The cart's front wheels run free on a fixed axle. Please design the hub that joins wheel and bearings.

Datum: the tyre's middle plane, outboard positive. Two sealed ball bearings, 35 × 72 × 17 mm, sit on the axle with their outer faces at −45 and +35 mm. Their outer rings turn with the hub. The wheel's steel disc is 6 mm thick, has a 90.2 mm centre hole and five bolt holes for M12 on a 120 mm circle, and its inner face lies at +14 mm. Inside the rim there is 190 mm of room across. A retaining disc 46 mm across goes on the axle's end from outside.

One wheel can carry 1,300 kg at walking pace, through puddles and grit. 400 hubs a year.

Everything on this hub is round and shares one axis, so I turn it from a sawn ring of C45 and black it. At 400 a year the metal saved would pay back a forging die only slowly.

The bearing seats are bored to 71.98 mm, slightly tight, because the outer rings turn under a load that stands still. Between them the bore narrows to 64 mm over 46 mm, which gives each outer ring a shoulder. The ends stand 2 mm past the bearings to shelter them. The outer end stays open for the retaining disc.

The body is 90 mm across and centres the wheel disc. A 150 mm flange, 14 mm thick, ends at +14 mm and has five M12 threads, so the wheel comes off without touching the bearings.

The tyre's middle falls between the bearings. The outer one takes 36.5 / 63 of 12.8 kN, or 7.4 kN.

The model, in OpenSCAD:

```openscad
// Wheel hub.

$fn = 96;

WHEEL_BEARING = [35, 72, 17];  // 6207
SEAT_PRESS = 0.02;
// bearings' outer faces from the tyre's middle
HUB_IN = -45;
HUB_OUT = 35;
HUB_D = 90;
HUB_FLANGE = [150, 14];
WHEEL_PCD = 120;
WHEEL_BOLTS = 5;

seat = (WHEEL_BEARING[1] - SEAT_PRESS) / 2;
wide = WHEEL_BEARING[2];
flange = HUB_FLANGE[0];
thick = HUB_FLANGE[1];
z0 = HUB_IN - 2;
z1 = HUB_OUT + 2;
r = HUB_D / 2;
rib = WHEEL_BEARING[1] / 2 - 4;
eps = 0.01;

// The point at distance d from corner a towards corner b.
function toward(a, b, d) =
    let (p = [a[0], a[1]], v = [b[0], b[1]] - p)
    p + d * v / norm(v);

// The half section of a turned piece through corners [r, z] or [r, z, chamfer].
module half_section(corners) {
    n = len(corners);
    polygon([
        for (k = [0 : n - 1])
            let (c = corners[k])
            each len(c) > 2
                ? [toward(c, corners[(k + n - 1) % n], c[2]),
                   toward(c, corners[(k + 1) % n], c[2])]
                : [c]
    ]);
}

// Through holes in the flange, the first one on +y.
module wheel_holes(d) {
    for (k = [0 : WHEEL_BOLTS - 1])
        rotate([0, 0, 90 + 360 * k / WHEEL_BOLTS])
            translate([WHEEL_PCD / 2, 0, -eps])
                cylinder(d = d, h = thick + 2 * eps);
}

difference() {
    rotate_extrude($fn = 240)
        half_section([
            [seat, z0, 1], [r, z0, 1], [r, 0], [flange / 2, 0, 1],
            [flange / 2, thick, 1], [r, thick], [r, z1, 1], [seat, z1, 1],
            [seat, HUB_OUT - wide], [rib, HUB_OUT - wide],
            [rib, HUB_IN + wide], [seat, HUB_IN + wide]
        ]);
    wheel_holes(12);
}
```
